Please design the housing that ties a crank's inner bearing to the frame of a powered ankle. We need 20 a year.

Datum: the crank's axis, and the frame's mounting face at height 0.
- The bearing is 30 × 42 × 7 mm and must stand from 0.75 to 7.75 mm. Its inner ring has to stay reachable from the frame side for pressing.
- The frame offers three round spigots, 6.95 mm across and 1.5 mm high, each with an M4 thread, at radius 29.2 mm and ±54°, and at radius 28 mm and 180°.
- At 0° another wheel's flange comes within 23.4 mm of the axis while its belt is slack; in use it runs near 24.9 mm.
- A turning flange of 23.9 mm radius starts at 8.5 mm, and a belt runs above 10.2 mm.

The bearing puts 2.4 kN of radial load into the housing, reversing with each step. Use is dry and indoors.

The wheel at 0° leaves 23.4 mm, so the ring gets a radius of 23.3 mm. That is a wall of only 2.3 mm round the bearing. I therefore choose 7075-T6, milled and anodised.

The seat is bored to 41.986 mm, is masked in anodising so that it keeps this size, and grips the outer ring. It ends in a 0.75 mm lip with a 38 mm opening, through which a sleeve reaches the inner ring.

Three ears reach out to the spigots. Their 7 mm sockets have 0.05 mm of play, in which the reversing load would knock the block to and fro, so the screws must hold it by friction. Three M4 screws of class 12.9, tightened to about 7 kN each, hold 3.15 kN at a friction of 0.15; those of class 8.8, at about 4.3 kN each, would hold only 1.9 kN. Should the screws slip, one spigot may carry the whole 2.4 kN: on 7 × 1.2 mm above the chamfer that is about 286 MPa, against a yield of about 500 MPa for 7075-T6. The screw heads are sunk 3.5 mm. An M4 head then ends at 8.25 mm, below the belt; on the top face it would reach 11.75 mm. The block is symmetrical about the 0° line, so one piece serves both sides.

CAD program (FreeCAD, mm):

```python
"""Bearing block. Holds the crank's inner bearing"""

import FreeCAD as App
import Part
from FreeCAD import Vector
from math import asin, cos, hypot, radians, sin


def polar(r, angle):
    return Vector(r * cos(radians(angle)), r * sin(radians(angle)), 0)


TIGHT = 0.014
WALL_W = 17
BLOCK_W = 24.75
CORNER_R = 3.2
EARS = [(29.2, 54), (28, 180), (29.2, -54)]  # of the bearing block: radius and angle, where the screws' heads pass the belt
SPIGOT_D, SPIGOT_H = 7, 1.5
POST_R = 4.75
CRANK_INNER = (30, 42, 7)
LEAD = 0.3  # lead-in chamfers
CLEAR = {2: 2.4, 2.5: 2.9, 3: 3.4, 4: 4.5, 5: 5.5, 6: 6.6, 8: 9}
HEAD_ROOM = 7.4  # counterbore for an M4 cap screw


def seat(d, depth):
    """A flat-bottomed seat with its lead-in, downward from the origin."""
    bore = Part.makeCylinder(d / 2, depth, Vector(0, 0, -depth))
    lead = Part.makeCone(d / 2, d / 2 + LEAD, LEAD, Vector(0, 0, -LEAD))
    return bore.fuse(lead)


BLOCK_R, BLOCK_HEAD_W = 23.3, 21.25  # the screws' heads stay under the belt's track


def ear(r, angle, height):
    """An ear that narrows from a root inside the block to the round post at radius r."""
    root, root_r = BLOCK_R - 8, 7
    lean = asin((root_r - POST_R) / (r - root))
    x1, y1 = root + root_r * sin(lean), root_r * cos(lean)
    x2, y2 = r + POST_R * sin(lean), POST_R * cos(lean)
    outline = Part.Wire([
        Part.makeLine(Vector(x1, -y1, 0), Vector(x2, -y2, 0)),
        Part.Arc(Vector(x2, -y2, 0), Vector(r + POST_R, 0, 0), Vector(x2, y2, 0)).toShape(),
        Part.makeLine(Vector(x2, y2, 0), Vector(x1, y1, 0)),
        Part.makeLine(Vector(x1, y1, 0), Vector(x1, -y1, 0)),
    ])
    solid = Part.Face(outline).extrude(Vector(0, 0, height))
    return solid.rotated(Vector(0, 0, 0), Vector(0, 0, 1), angle)


ears = [polar(*e) for e in EARS]
high = BLOCK_W - WALL_W

# the disc's seam is turned to lie within the ear at 180 degrees
disc = Part.makeCylinder(BLOCK_R, high).rotated(Vector(0, 0, 0), Vector(0, 0, 1), 180)
block = disc.multiFuse([ear(r, a, high) for r, a in EARS]).removeSplitter()

# the corners that a cutter has to leave round: upright edges where the ears meet the disc
corners = [
    e for e in block.Edges
    if e.BoundBox.ZLength > high / 2
    and abs(hypot(e.CenterOfMass.x, e.CenterOfMass.y) - BLOCK_R) < 1e-3
]
block = block.makeFillet(CORNER_R, corners)

block = block.cut(Part.makeCylinder(CRANK_INNER[1] / 2 - 2, high))
block = block.cut(seat(CRANK_INNER[1] - TIGHT, CRANK_INNER[2]).translated(Vector(0, 0, high)))

head_depth = BLOCK_W - BLOCK_HEAD_W
spigot_seat = seat(SPIGOT_D, SPIGOT_H + 0.2).rotated(Vector(0, 0, 0), Vector(1, 0, 0), 180)
for p in ears:
    block = block.cut(Part.makeCylinder(CLEAR[4] / 2, high, p))
    block = block.cut(Part.makeCylinder(HEAD_ROOM / 2, head_depth, p + Vector(0, 0, high - head_depth)))
    block = block.cut(spigot_seat.translated(p))

result = block.removeSplitter()
Part.show(result)
```
